A strain wave reducer needs its fixed internal gear, which also carries the motor adapter. Heights run forward from the rear face.

- Adapter: 60 mm pilot bore, 5 mm deep, seating at 5 mm; four M4 screws on a 74 mm circle from 45°.
- Body: seats at 11 mm; 64 H5 bore, 4 mm deep; O-ring within 69 mm diameter.
- Twelve M3 × 20 screws on the 74 mm circle from 0°, heads seated at 8.5 mm and below the adapter. A 3 mm pin at 195° stands 4 mm out of the body.
- Flexible cup: 160 teeth, module 0.3, 14.5°, shift 4.6, thickened by 0.2 mm on the 48 mm reference circle, tips 51.2 mm, from 0.3 to 8.3 mm. Two lobes lift it 0.29 mm; between them it sinks as much. Ahead, it is 49.6 mm across.
- Two more teeth than the cup, one gap centred at 1.63°.
- 120 Nm; outside diameter up to 90 mm.

The ring must mesh with the cup at two lobes and let its teeth pass between them. A 50.9 mm tip bore gives 25.89 − 25.45 = 0.44 mm of mesh at the lobes and 0.14 mm of clearance between, both at the middle of the cup's band. The 52 mm root leaves 0.11 mm over the cup's tips there.

Ductile iron tube is turned and drilled, and one broach cuts all 162 teeth. They are 9 mm long, to cover the cup's 8 mm band. Their flanks are relieved from nothing at 51.2 mm to 0.015 mm at 51 mm, and more toward the tips, so the cup's teeth can enter under load. The bore then opens to 56 mm, clear of the bending cup.

The pilot is ground true to the teeth. Screw heads sink 3.5 mm and keep 2.5 mm of iron beneath them; the 82 mm flange leaves 1 mm outside their counterbores.

The part in CadQuery (millimetres):

```python
"""Circular spline."""

import math
import cadquery as cq

BREAK = 0.3
LEAD_IN = 0.5
FILLET = 0.5
PILOT_PLAY = 0.01  # off the diameter of the ground pilot, which is made to +0.01/0
SLIDE_PLAY = 0.04
M4 = (4, 0.7, 7, 3)
M3_CLEAR = 3.4
COUNTERSINK = 0.3  # a side, at each tapped mouth
DOWEL_SLIP = 3.1
RATIO = 80
CUP_TEETH, RING_TEETH = 2 * RATIO, 2 * RATIO + 2
MODULE, PRESSURE_ANGLE = 0.3, 14.5
RING_SHIFT = 4.57
THICKENING = 0.2
CUP_TIP_D, RING_TIP_D, RING_ROOT_D = 51.2, 50.9, 52
TIP_RELIEF = 0.07  # off each flank at the ring's tips, so that the cup's pass them under load too
FLANK_RELIEF, FLANK_RELIEF_D = 0.015, 51  # where that lead-in meets the working flank
OUTPUT_ANGLE, INPUT_ANGLE = -24, 72
RING_PHASE = (2 * INPUT_ANGLE + CUP_TEETH * OUTPUT_ANGLE) % 360 / RING_TEETH
RING_D, RING_T, RING_BOSS_D, RING_BOSS_H, RING_PILOT_H = 82, 6, 60, 5, 3
RING_TEETH_H, RING_BORE = 9, 56
CASE_CIRCLE = 74
CASE_SCREWS = 12
CASE_CBORE_D, CASE_CBORE_DEPTH = 6, 3.5
CASE_DOWEL_ANGLE, ADAPTER_ANGLE = 15, 45  # both on the screws' circle
BASE_BORE = 64
Z_BASE = RING_BOSS_H + RING_T
RING_H = Z_BASE + RING_PILOT_H


def on_circle(diameter, count, start=0):
    """Evenly spaced places (x, y), the first at the angle start."""
    angles = [math.radians(start + 360 * k / count) for k in range(count)]
    return [(diameter / 2 * math.cos(a), diameter / 2 * math.sin(a)) for a in angles]


CASE_AT = on_circle(CASE_CIRCLE, CASE_SCREWS)
RING_DOWEL_AT = on_circle(CASE_CIRCLE, 1, CASE_DOWEL_ANGLE + 180)
ADAPTER_AT = on_circle(CASE_CIRCLE, 4, ADAPTER_ANGLE)


def top(height):
    """The workplane of a face that looks up."""
    return cq.Workplane("XY", origin=(0, 0, height))


def under(height):
    """The workplane of a face that looks down; its y runs along -Y."""
    return cq.Workplane(cq.Plane(origin=(0, 0, height), xDir=(1, 0, 0), normal=(0, 0, -1)))


def half_tooth(teeth, d, shift):
    """Half the angle that an involute tooth, or a gap of a ring gear, takes up at the diameter d."""
    pressure = math.radians(PRESSURE_ANGLE)
    at_d = math.acos(MODULE * teeth * math.cos(pressure) / d)
    return math.degrees((math.pi / 2 + 2 * shift * math.tan(pressure) + THICKENING / MODULE) / teeth + math.tan(pressure) - pressure - math.tan(at_d) + at_d)


def gaps(flank, count=1, phase=0):
    """The corners of evenly spaced tooth gaps, from one flank (diameter, half angle). So small an involute is straight within 0.003."""
    corners = [on_circle(d, count, phase + side * half) for side in (-1, 1) for d, half in flank[::-side]]
    return [corner for gap in zip(*corners) for corner in gap]


RING_FLANK = [(d, half_tooth(RING_TEETH, d, RING_SHIFT) + math.degrees(2 * relief / d))
              for d, relief in ((RING_TIP_D - SLIDE_PLAY, TIP_RELIEF), (FLANK_RELIEF_D, FLANK_RELIEF), (CUP_TIP_D, 0), (RING_ROOT_D, 0))]
RING_GAPS = gaps(RING_FLANK, RING_TEETH, RING_PHASE)

pilot = BASE_BORE - PILOT_PLAY
ring = (
    cq.Workplane("XZ")
    .moveTo(RING_TIP_D / 2 + LEAD_IN, 0)
    .lineTo(RING_BOSS_D / 2 - LEAD_IN, 0)
    .lineTo(RING_BOSS_D / 2, LEAD_IN)
    .lineTo(RING_BOSS_D / 2, RING_BOSS_H)
    .lineTo(RING_D / 2 - BREAK, RING_BOSS_H)
    .lineTo(RING_D / 2, RING_BOSS_H + BREAK)
    .lineTo(RING_D / 2, Z_BASE)
    .lineTo(pilot / 2, Z_BASE)
    .lineTo(pilot / 2, RING_H - LEAD_IN)
    .lineTo(pilot / 2 - LEAD_IN, RING_H)
    .lineTo(RING_BORE / 2, RING_H)
    .lineTo(RING_BORE / 2, RING_TEETH_H + FILLET)
    .radiusArc((RING_BORE / 2 - FILLET, RING_TEETH_H), FILLET)
    .lineTo(RING_TIP_D / 2 + LEAD_IN, RING_TEETH_H)
    .lineTo(RING_TIP_D / 2, RING_TEETH_H - LEAD_IN)
    .lineTo(RING_TIP_D / 2, LEAD_IN)
    .close()
    .revolve(360, (0, 0, 0), (0, 1, 0))
)
ring = (
    ring.copyWorkplane(under(RING_BOSS_H))
    .pushPoints([(x, -y) for x, y in CASE_AT])
    .cboreHole(M3_CLEAR, CASE_CBORE_D, CASE_CBORE_DEPTH, RING_T)
)
ring = (
    ring.copyWorkplane(under(RING_BOSS_H))
    .pushPoints([(x, -y) for x, y in ADAPTER_AT])
    .cskHole(M4[0], M4[0] + 2 * COUNTERSINK, 90, RING_T)
)
ring = (
    ring.copyWorkplane(top(Z_BASE))
    .pushPoints(RING_DOWEL_AT)
    .cskHole(DOWEL_SLIP, DOWEL_SLIP + 2 * COUNTERSINK, 90, RING_T)
)
ring = ring.cut(cq.Workplane("XY").polyline(RING_GAPS).close().extrude(RING_TEETH_H))

result = ring
```
